- Joins a bendable microphone arm to its mount at a right angle; players plug it in and pull it out by hand.
- Datum: the socket's floor, on its axis.
- Socket: octagonal, 6.7 mm across flats at the floor, 6.9 mm at the mouth, 10.5 mm deep. The elbow must bottom in it.
- A screw with a 3 mm tip presses on one flat, 4 mm above the floor, with up to 375 N.
- The plastic head round the socket is 24 mm across; the arm must pass over its top.
- Arm: the tube's end is 5.2 mm in diameter and 8 mm long, to be bonded in, square to the socket's axis. The tube itself is 6 mm thick.
- Bending moment: 0.38 N m at the socket's axis, where the arm yields.
- Visible and black; 20,000 a year.

Flats, a right angle and two hollow limbs in one small piece make this a zinc die casting, parted through both axes and painted black.

The peg is 6.5 mm across flats and 10.5 mm long, with its end chamfered 0.4 mm to find the socket. Its core stops short of the elbow. The screw's 375 N falls on about 7 mm2, some 54 MPa, with 1.6 mm of wall behind it.

Between peg and body is a solid neck of 5.5 mm. It is the weakest section: 380 / 16.3 mm3 = 23 MPa, low for zinc. The 7 mm body clears the head's top by 1 mm.

The casting's tapered core leaves a bore of about 4 mm. A 5.4 mm drill then opens it 8.3 mm deep, because the bonded tube needs a parallel seat. That leaves 0.8 mm of wall. The body's closed end runs 7.5 mm past the peg's axis.

CAD program (FreeCAD, mm):

```python
"""Base elbow. Its origin is where the axes of peg and body cross, 15 mm out from the socket's floor;
the peg points to -X and the arm leaves to +Z."""

from math import cos, radians, sin, tan

import FreeCAD as App
import Part
from FreeCAD import Vector

WALL = 2
PEG_AF, SOCKET_L = 6.5, 10.5
FITTING_D = 7
ELBOW_BELOW = 7.5
ELBOW_ABOVE = 10
ELBOW_GAP = 1
TAIL_L = 8
TAIL_HOLE = 5.4
FITTING_BORE = 4
PEG_L = SOCKET_L + ELBOW_GAP + FITTING_D / 2


def drill_hole(d, depth):
    """A drilled hole with its 118 degree point, from z = 0 up."""
    point = Part.makeCone(d / 2, 0.05, (d - 0.1) / 2 * tan(radians(31)), Vector(0, 0, depth))
    return Part.makeCylinder(d / 2, depth).fuse(point)


drilled = True

fitting = Part.makeCylinder(FITTING_D / 2, ELBOW_BELOW + ELBOW_ABOVE, Vector(0, 0, -ELBOW_BELOW))
fitting = fitting.makeFillet(0.6, [e for e in fitting.Edges if e.BoundBox.ZMax < -ELBOW_BELOW + 0.1])

neck = Part.makeCylinder(
    (PEG_AF - 1) / 2, PEG_L - SOCKET_L, Vector(SOCKET_L - PEG_L, 0, 0), Vector(1, 0, 0)
)

peg_r = PEG_AF / 2 / cos(radians(22.5))
angles = [radians(22.5 + 45 * i) for i in range(8)]
corners = [Vector(-PEG_L, peg_r * cos(a), peg_r * sin(a)) for a in angles]
peg = Part.Face(Part.makePolygon(corners + corners[:1])).extrude(Vector(SOCKET_L, 0, 0))
peg = peg.makeChamfer(0.4, [e for e in peg.Edges if e.BoundBox.XMax < -PEG_L + 0.1])

elbow = fitting.multiFuse([neck, peg])

# cored from both ends
elbow = elbow.cut(
    Part.makeCone(
        (FITTING_BORE - 0.6) / 2,
        (FITTING_BORE + 0.6) / 2,
        ELBOW_ABOVE + ELBOW_BELOW - WALL,
        Vector(0, 0, WALL - ELBOW_BELOW),
    )
)
elbow = elbow.cut(
    Part.makeCone(
        2.8 / 2, 3.6 / 2, SOCKET_L - 0.5, Vector(SOCKET_L - PEG_L - 0.5, 0, 0), Vector(-1, 0, 0)
    )
)
if drilled:
    elbow = elbow.cut(
        drill_hole(TAIL_HOLE, TAIL_L + 0.3)
        .rotated(Vector(0, 0, 0), Vector(1, 0, 0), 180)
        .translated(Vector(0, 0, ELBOW_ABOVE))
    )

result = elbow.removeSplitter()
Part.show(result)
```
